- First gear of a micro servo, fixed on the motor's shaft. It turns at up to 26,000 rpm and reverses often.
- Datum: shaft axis, with z = 0 at the top of the motor's nose.
- Shaft: 1.0 diameter, end at z = 1.8, with a straight knurl of 1.08 from z = 0.4 to 1.5.
- It drives a 47-tooth wheel, module 0.2, 20 degree pressure angle, profile shift -1.06, 9.4 across. That wheel's axis is 5.5 away and its face runs from z = 0.4 to 1.1. The reduction is 5.2 to 1.
- Another wheel passes over the pinion at z = 2.4.
- Stall torque: 1.05 mN m.
- Greased, in dry to humid room air.
- 2,000,000 a year.

A 5.2 to 1 reduction from 47 teeth means nine teeth here. At module 0.2 there is little material round a 1 mm shaft, so I shift the teeth out by 0.6 module. The tip diameter becomes 2.38 and 0.26 remains between bore and tooth root.

The tooth load is only 1.05 / 0.88 = 1.2 N, so plain nylon is enough, and it runs quietly at this speed. It is injection moulded.

Grip decides the length, not the teeth. The pinion is 2.0 long for a wheel face of 0.7, so its 0.99 bore covers the whole knurl, which bites into the nylon. It sits from z = 0.2 to 2.2, clear of the nose and of the wheel above.

The top is closed, 0.4 thick. That gives a place for one central gate, and the melt then flows down evenly round the bore and leaves no weld line where the press fit stretches it.

CAD program (CadQuery, mm):

```python
"""Motor pinion. Here z = 0 is its open lower end, which sits at z = 0.2 from the brief's datum."""

import math
import cadquery as cq

PRESS = 0.01
FINE_LEAD_IN = 0.1
STAGES = [(0.2, 9, 47), (0.25, 9, 39), (0.25, 10, 37), (0.35, 8, 25)]
CENTRES = [5.5, 6, 6, 6]
PINION_SHIFTS = [0.6, 0.45, 0.75, 0.8]  # in modules; they share the tooth stress between pinion and wheel
PINION_ADDENDA, PINION_DEDENDA = [1.45, 1.38, 1.56, 1.43], [0.5, 0.52, 0.52, 0.6]  # working depths in modules; in room air the contact ratios stay over 1.1 with all play taken up
PRESSURE_ANGLE, TIP_CLEARANCE, BACKLASH = 20, 0.2, 0.1  # the last two in modules
PINION_L = 2
PINION_CAP = 0.4
MOTOR_SHAFT_D = 1


def bore(d, depth, lead_in, draft=0, far_lead_in=0):
    """The room of a hole from z = 0 upward, with a chamfer at its mouth, and at its far end if far_lead_in is given."""
    far_r = d / 2 - depth * math.tan(math.radians(draft))
    far = [(far_r, depth - far_lead_in), (far_r + far_lead_in, depth)] if far_lead_in else [(far_r, depth)]
    return (
        cq.Workplane("XZ")
        .polyline([(0, 0), (d / 2 + lead_in, 0), (d / 2, lead_in), *far, (0, depth)])
        .close()
        .revolve(360, (0, 0, 0), (0, 1, 0))
    )


def polar(r, degrees):
    return r * math.cos(math.radians(degrees)), r * math.sin(math.radians(degrees))


def involute(angle):
    return math.tan(angle) - angle


def base_radius(module, count):
    return module * count / 2 * math.cos(math.radians(PRESSURE_ANGLE))


def teeth(plane, module, count, shift, radii, first):
    """An involute spur gear with a tooth at the angle first. The flanks work from foot to tip, and one full fillet joins each pair of feet."""
    root_r, foot_r, tip_r = radii
    pressure, base_r = math.radians(PRESSURE_ANGLE), base_radius(module, count)
    thickness = module * (math.pi / 2 + 2 * shift * math.tan(pressure) - BACKLASH / 2)

    def half_angle(r):
        return math.degrees(thickness / (module * count) + involute(pressure) - involute(math.acos(base_r / r)))

    step = 360 / count
    half_gap = step / 2 - half_angle(foot_r)
    lean = half_gap + math.degrees(math.acos(base_r / foot_r))
    handle = 4 / 3 * (polar(foot_r, half_gap)[0] - root_r) / math.cos(math.radians(lean))
    flank = [foot_r + (tip_r - foot_r) * share for share in (0, 0.03, 0.12, 0.3, 0.6, 1)]
    outline = cq.Workplane(plane).moveTo(*polar(foot_r, first - half_angle(foot_r)))
    for middle in (first + k * step for k in range(count)):
        rise = [polar(r, middle - half_angle(r)) for r in flank]
        fall = [polar(r, middle + half_angle(r)) for r in reversed(flank)]
        gap = middle + step / 2
        feet = [polar(foot_r, gap + side * half_gap) for side in (-1, 1)]
        inward = [polar(-handle, gap + side * lean) for side in (-1, 1)]
        handles = [(x + dx, y + dy) for (x, y), (dx, dy) in zip(feet, inward)]
        outline = (
            outline.spline(rise[1:], includeCurrent=True)
            .threePointArc(polar(tip_r, middle), fall[0])
            .spline(fall[1:], includeCurrent=True)
            .bezier([*handles, feet[1]], includeCurrent=True)
        )
    return outline.close()


def working_angle(stage):
    module, pinion, wheel = STAGES[stage]
    return math.acos(base_radius(module, pinion + wheel) / CENTRES[stage])


def mesh_radii(stage):
    """Root, foot and tip radius of a stage's pinion, and of its wheel. A flank's foot is where the mate's tip first meets it."""
    module, pinion, wheel = STAGES[stage]
    centres = CENTRES[stage]
    bases = [base_radius(module, count) for count in (pinion, wheel)]
    tips = [module * (pinion / 2 + PINION_ADDENDA[stage]), centres - module * (pinion / 2 - PINION_DEDENDA[stage])]
    rolls = [centres * math.sin(working_angle(stage)) - math.sqrt(tip ** 2 - base ** 2) for tip, base in zip(tips, bases)]
    return [(centres - tips[mate] - TIP_CLEARANCE * module, math.hypot(bases[own], max(rolls[mate], 0)), tips[own]) for own, mate in ((0, 1), (1, 0))]


def pinion_plan(plane, stage, toward):
    """The pinion of a stage, with a tooth toward its wheel."""
    module, count, _ = STAGES[stage]
    return teeth(plane, module, count, PINION_SHIFTS[stage], mesh_radii(stage)[0], toward)


pinion = (
    pinion_plan("XY", 0, 0)
    .extrude(PINION_L)
    .cut(bore(MOTOR_SHAFT_D - PRESS, PINION_L - PINION_CAP, FINE_LEAD_IN / 2))
)

result = pinion
```
